Two of these tie a drone's pressure hull to its chassis plate and carry the battery dock above. Heights are from the hull's axis, x across.

The hull is 100 mm in diameter. It takes one M4 x 20 screw at 45° on each side, needing about 10 mm of grip outside the tube. The chassis plate lies with its top at +33 and has a 92 mm wide opening round the hull; 4.2 x 13 mm thread-forming screws go down into it at x ±54. The dock, 10 mm thick, rests at +55, with 3.5 x 19 mm thread-forming screws down through it at x ±24. At the front end a flange stands 5 mm ahead of the hull screws.

A hard pull on the tether lifts the dock with up to 350 N at one of these parts. Sea water; 600 a year.

The part is a bridge over the hull, and all its contours lie in one plane, so I rout it from 10 mm HDPE sheet. It needs no coating, and it cannot corrode against the aluminium hull. With the hull screws in mid-thickness it just reaches the front flange.

The underside is a 50 mm radius arc. On each side a flank at 45° lies 60 mm from the axis, so the M4 head bears square with 10 mm under it. Feet 4 mm thick spread to x ±62 for the chassis screws, leaving 9 mm of each in the plate.

The flat top takes the dock. Its screws enter 9 mm and stop 2 mm above the hull. Their points take up 2.8 mm of that, which leaves 6.2 mm of full thread. A lift of 350 N is 175 N a screw, over π × 3.5 × 6.2 = 68 mm² of thread: 2.6 MPa, low enough for HDPE. All the screw holes run through the edge, so they are drilled in a jig after routing.

The model, in CadQuery:

```python
"""Saddle. Heights in the program count from 78 mm below the hull's axis."""

import math
import cadquery as cq

SIDES = (1, -1)
CHASSIS_Z, PLATE = 101, 10  # underside of the chassis, thickness of the routed plates
PILOT = {2.2: 1.75, 2.9: 2.3, 3.5: 2.8, 4.2: 3.3}  # holes for thread-forming screws
CHASSIS_TOP = CHASSIS_Z + PLATE
HULL_Z = 78
HULL_R = 50
RADIAL_ANGLES = (45, -45, 135, -135)
SADDLE_TOP, SADDLE_FOOT, SADDLE_TOE, SADDLE_R, SADDLE_SCREW, DOCK_SCREW = 133, (62, 4), 44.3, 60, 54, 24


def pair(at):
    return [(hand * at[0], *at[1:]) for hand in SIDES]


def whole(half):
    """A closed outline from its right half, which starts and ends on the centre line."""
    return [*half[1:-1], *((-x, y) for x, y in half[-2:0:-1])]


def drilled(x, y, d, depth):
    """Holes down from height y, halfway through the plate, at x on both sides."""
    return cq.Workplane("XZ", origin=(0, y, PLATE / 2)).pushPoints(pair((x, 0))).circle(d / 2).extrude(depth)


def saddle_blank():
    """x across, y up."""
    flank = SADDLE_R * math.sqrt(2) + HULL_Z  # x + y along the face that the hull screw bears on
    foot, toe = CHASSIS_TOP + SADDLE_FOOT[1], CHASSIS_Z + 4
    half = [(0, SADDLE_TOP), (flank - SADDLE_TOP, SADDLE_TOP), (flank - foot, foot), (SADDLE_FOOT[0], foot), (SADDLE_FOOT[0], CHASSIS_TOP), (SADDLE_TOE, CHASSIS_TOP), (SADDLE_TOE, toe), (0, toe)]
    hull = cq.Workplane("XY", origin=(0, HULL_Z, 0)).circle(HULL_R).extrude(PLATE)
    return (
        cq.Workplane("XY")
        .polyline(whole(half))
        .close()
        .extrude(PLATE)
        .cut(hull)
        .edges("|Z")
        .filter(lambda e: toe + 1 < e.Center().y < foot + 1 and abs(e.Center().x) < HULL_R)
        .fillet(1.7)
    )


saddle = (
    saddle_blank()
    .cut(drilled(SADDLE_SCREW, CHASSIS_TOP + SADDLE_FOOT[1], 4.5, 8))
    .cut(drilled(DOCK_SCREW, SADDLE_TOP, PILOT[3.5], 13))
)

# hull screws, square to the flanks
hull_screw = cq.Workplane("XZ", origin=(0, HULL_Z + SADDLE_R, PLATE / 2)).circle(4.5 / 2).extrude(12)
for angle in RADIAL_ANGLES[:2]:
    saddle = saddle.cut(hull_screw.rotate((0, HULL_Z, 0), (0, HULL_Z, 1), angle))

result = saddle
```
